Three sides of an equipment cabinet are closed by black plastic panels. Each panel is to show a grey border, 20 to 30 mm wide, inside the aluminium frame. This part is that border.

- Frame opening: 530 wide, 557 high. Slots all round, 8.2 wide and 15.5 deep.
- Panel: 5 mm thick, 556.4 × 583.4, held in those slots.
- Behind the panel's edge lies foam tape, 3 mm thick when free. It must stay squeezed to between 2 and 2.5 mm, so that nothing rattles.
- The border lies on the panel's outer face, and its outer edge mustn't show.
- It is lowered into the slots together with the panel.
- Indoors, wiped with cleaner. No load.
- 60 a year.

The slot decides the thickness: 8.2 less 5 of panel leaves 3.2, and the tape wants 2 to 2.5 of that. A sheet of 1 mm leaves 2.2. In plastic, a frame this thin would be floppy to handle and bond, so it is 5052 aluminium, powder coated grey to stand up to cleaner. The coat, about 0.08 thick, goes on the outer face only, and the bond is a transfer tape of 0.05: that leaves the foam 2.07. A coat on the back as well would leave it 1.99, which is too little.

It is one flat piece, laser cut, without mitred joints at the corners. The outside matches the panel, 556.4 × 583.4, so both edges sit 13.2 deep in the slots and are hidden. The window is 480 × 507, which leaves 25 in view on every side.

All corners have a radius of 2. The frame is bonded to the panel before fitting. The two then go down the slots as one, and the tape presses the metal face against the slot's outer lip.

CAD program (FreeCAD, mm):

```python
"""Surround."""

import FreeCAD as App
import Part
from FreeCAD import Vector

PROFILE = 45
CABINET, CABINET_Z, CABINET_TOP, BAND_H = 620, 563, 1325, 70
SPAN = CABINET - 2 * PROFILE
FOOT_Z, HEAD_Z = CABINET_Z + PROFILE / 2, CABINET_TOP - PROFILE / 2
WAIST_Z = FOOT_Z + PROFILE + BAND_H
SURROUND_T = 1
SURROUND_W = 25
PANEL_GRIP = 13.2
OPENING = (SPAN, HEAD_Z - WAIST_Z - PROFILE)


def rounded_plate(w, h, t, r):
    """A plate centred on the origin in x and y, with its upright edges rounded."""
    plate = Part.makeBox(w, h, t, Vector(-w / 2, -h / 2, 0))
    upright = [e for e in plate.Edges if e.BoundBox.ZLength > t / 2]
    return plate.makeFillet(r, upright)


def make_surround():
    """A sheet that reaches into the slots round an opening, about whose middle it is drawn."""
    w, h = OPENING
    sheet = rounded_plate(w + 2 * PANEL_GRIP, h + 2 * PANEL_GRIP, SURROUND_T, 2)
    window = rounded_plate(w - 2 * SURROUND_W, h - 2 * SURROUND_W, SURROUND_T, 2)
    return sheet.cut(window)


result = make_surround()
Part.show(result)
```
